The first compressor row has 24 blades whose roots slide into the rotor from the front. We need something to stop them sliding out again: the air pushes each one forward with about 4 kN.

Take the rotor's flat front face as datum. The root slots open in it between radii 555 and 611 mm; the blade platforms begin just above that. Twelve M90 studs stand out of the face on an 840 mm circle. Their nuts, 130 mm across flats, clamp your part with 2.6 MN each. Inside the stud circle the shaft is 580 mm in diameter, with a 30 mm fillet at the face. Further forward it already carries a solid 960 mm flange. A fixed fairing begins 30 mm ahead of the face, at radius 590 mm.

The rotor turns at 3,000 rpm in filtered outside air. We build 12 rotors a year.

The 960 mm flange bars the way for a closed ring, so the retainer is two half rings, parted midway between two studs. Each is cut from 16 mm S355 plate; a flat part with plain holes needs no other shaping. The plate stays 14 mm clear of the fairing.

The bore radius of 330 mm clears the shaft's fillet, which ends at 320. The outer radius of 606 mm covers 51 mm of each root's height and stays below the platforms.

Six 93 mm holes take the studs. A nut's chamfer leaves it a round face of at least 121 mm, so the pressure under it is at most 2.6 MN / 4,710 mm² = 552 MPa. Under a nut S355 bears about 760 MPa (VDI 2230), but S235 only 490 MPa, so a softer steel would not do.

Nothing ties the halves together at speed except the clamping. Each pulls outward with 46 kg x 0.31 m x (314 rad/s)² = 1.4 MN. Six studs at a friction of 0.15 hold 6 x 2.6 x 0.15 = 2.3 MN. At 10% overspeed, which a turbine can reach when it suddenly loses its load, the pull is 1.7 MN, and the halves still hold. That is why the plate is so thin: at 25 mm the pull would be 2.2 MN, a bare margin, and 2.7 MN at that overspeed, so the halves would slip until they met the studs after 1.5 mm. The two blades at each stud, with 8 kN on an arm of 95 mm, bend the 16 mm plate to only about 70 MPa.

CAD program (CadQuery, mm):

```python
"""Blade retainer. Half of the ring that the tie nuts clamp against the first blades' roots."""

import cadquery as cq


def radius_at(line, x):
    """The radius at x of a wall that is listed from front to rear."""
    (x0, r0), (x1, r1) = next((pair for pair in zip(line, line[1:]) if x >= pair[1][0]), line[-2:])
    return r0 + (r1 - r0) * (x - x0) / (x1 - x0)


HUB = [(3900, 630), (3560, 630), (2200, 820), (1370, 875), (60, 910)]
BLADES = {1: (3410, 260)}
PLATFORM = 22
PILOT_R = 330
TIE_R = 420
TIES = 12
TIE_SOCKET_D = 92
TIE_HOLE = TIE_SOCKET_D + 1
RETAINER_T = 16  # so light that the clamping holds each half at 10% overspeed


def faces_of(row):
    x, width = row
    return x + width / 2, x - width / 2


def seat_r(stage):
    return round(radius_at(HUB, faces_of(BLADES[stage])[0])) - PLATFORM


outer_r = seat_r(1) - 5

retainer = (
    cq.Workplane("XY")
    .moveTo(PILOT_R, 0)
    .lineTo(outer_r, 0)
    .threePointArc((0, outer_r), (-outer_r, 0))
    .lineTo(-PILOT_R, 0)
    .threePointArc((0, PILOT_R), (PILOT_R, 0))
    .close()
    .extrude(RETAINER_T)
    .polarArray(TIE_R, 180 / TIES, 360 / TIES, TIES // 2, fill=False)
    .circle(TIE_HOLE / 2)
    .cutThruAll()
)

result = retainer
```
